A welded cutting table needs a member to close each end of its bed frame, 200 a year. It joins two side beams, which are 180 × 60 × 6 mm channels standing on edge and open outward. Measured from the table's centreline, their webs' inner faces lie at 805 mm and their flange edges at 865 mm, and their ends are cut at 45°. A water pan hangs inside the frame with its rim resting on top, all at one height; this end carries about 1 kN of it, spread along the length. Water and slag splash the outside.

The load hardly matters: 1,000 N × 1.61 m / 8 is 201 N m, about 2 MPa in a 180 mm channel. What matters is the corner. I take the same 180 × 60 × 6 channel in S235 as the side beams and turn its open side outward too, so that webs and flanges meet edge to edge and the top is one level seat for the pan's rim.

Both ends are sawn at 45°, longer toward the open side: 1,610 mm along the back of the web and 1,730 mm along the flange edges. A square-cut channel would either stop short and leave the corner open, or run into the side beams' flanges. Two saw cuts finish the piece. It has no holes, and it is painted after the frame is welded.

CAD program (OpenSCAD, mm):

```openscad
// End beam, drawn along z with the table's centreline at z = 0; x is up from mid-height, y outward from the web's inner face.

$fn = 96;

HALF_W = 865;
CHANNEL_H = 180;
CHANNEL_W = 60;
CHANNEL_T = 6;
WEB_X = HALF_W - CHANNEL_W;
TUBE = 70;
eps = 1;

module channel(w, h, wall, length) {
    linear_extrude(height = length, center = true)
        difference() {
            translate([-w / 2, 0])
                square([w, h]);
            translate([-w / 2 + wall, wall])
                square([w - 2 * wall, h - wall + eps]);
        }
}

// The beam's side view, mitred at both ends: longer by 1 mm at each end per mm outward.
module mitred_envelope(half) {
    low = -eps;
    high = CHANNEL_W + eps;
    rotate([90, 0, 90])
        linear_extrude(height = CHANNEL_H + 2 * eps, center = true)
            polygon([
                [low, -half - low],
                [high, -half - high],
                [high, half + high],
                [low, half + low]
            ]);
}

intersection() {
    channel(CHANNEL_H, CHANNEL_W, CHANNEL_T, 2 * HALF_W + TUBE);
    mitred_envelope(WEB_X);
}
```
